- Datum: the flat top of the pipette disc that this part clamps down.
- It is also the knob by which a full carousel stand is carried: 70 N upward at worst.
- Rotor neck: M28 × 2 external thread, from the datum to 12 mm up.
- Above the neck: a thumb screw head, 16 mm across, its top at 17.5 mm. It must stay clear.
- Disc: 28.3 mm centre hole, with small moulding marks at the hole's edge that must not hold this part off. Slots for pipette hooks begin 36 mm from the axis; stay inside them.
- Taken off by hand for washing, without tools.
- White and smooth, wiped with ethanol and dilute bleach.
- Make 20,000 a year.

Clamp and handle are the same piece here, so the shape is a knob on a collar, moulded in white ABS.

The knob is 32 mm across and the cap 28 mm high, enough for fingertips to grip and turn. The collar is 41.5 mm across and well inside the hook slots. It presses on the disc only with its outer 2 mm. The hollow behind that edge, 3.5 mm deep, passes over the moulding marks.

The M28 × 2 thread starts at the top of this hollow and engages the neck for about 8 mm, or four turns. That is quick to undo. At 70 N the thread is hardly loaded: 70 / (π × 28 × 8 / 2) = 0.2 MPa. The inside goes up to 25.5 mm, 8 mm above the screw head.

The mould's core has to unscrew from the thread. Twelve 1.2 mm ribs in the collar's hollow stop the cap turning with it, and they end 1 mm above the disc.

The model, in build123d:

```python
"""Cap. The carrying knob: it screws onto the rotor's neck, and its collar clamps the disc down."""

from math import radians, tan
from build123d import *

WALL = 2.5
THIN_WALL = 2
DRAFT = 0.5  # the knob's outside
SEAT_DRAFT = 1
EASE = 0.5  # broken edges
LEAD_IN = 1
ROOT_R = 0.7  # inside corners
RIB_T = 1.2
NECK_D = 28
NECK_PITCH = 2
CAP_D, CAP_H, CAP_ROUND = 32, 28, 2
COLLAR_D, COLLAR_H, COLLAR_ROUND = 41.5, 5.5, 1
CAP_BORE, CAP_THREAD_H, CAP_RIBS, CAP_RIB_H = 25.6, 13.5, 12, 2.5


def lean(height, angle=DRAFT):
    """How far a drafted face moves over a height."""
    return height * tan(radians(angle))


def corner(sketch, x, y):
    return sketch.vertices().sort_by_distance((x, y, 0))[0]


collar, knob, thread, bore = COLLAR_D / 2, CAP_D / 2, NECK_D / 2, CAP_BORE / 2
step, ceiling, run_out = COLLAR_H - THIN_WALL, CAP_H - WALL, CAP_THREAD_H + NECK_PITCH
with BuildPart() as cap:
    with BuildSketch(Plane.XZ) as section:
        Polygon((collar - THIN_WALL, 0), (collar, 0), (collar - lean(COLLAR_H, SEAT_DRAFT), COLLAR_H), (knob + lean(CAP_H), COLLAR_H),
                (knob, CAP_H), (0, CAP_H), (0, ceiling), (bore - lean(ceiling - run_out, SEAT_DRAFT), ceiling), (bore, run_out),
                (thread, CAP_THREAD_H), (thread, step), (collar - THIN_WALL - lean(step, SEAT_DRAFT), step), align=None)
        fillet(corner(section, knob, CAP_H), CAP_ROUND)
        fillet(corner(section, collar, COLLAR_H), COLLAR_ROUND)
        fillet([corner(section, bore, ceiling), corner(section, collar - THIN_WALL, step)], ROOT_R)
        fillet(corner(section, knob, COLLAR_H), EASE)
        chamfer(corner(section, thread, step), EASE)
    revolve()
    with BuildSketch(Plane.XY.offset(step)):  # ribs under the collar hold the cap while the mould's core unscrews
        with PolarLocations(thread + LEAD_IN, CAP_RIBS):
            Rectangle(collar - thread - 2 * LEAD_IN, RIB_T, align=(Align.MIN, Align.CENTER))
    extrude(amount=-CAP_RIB_H)

result = cap.part
```
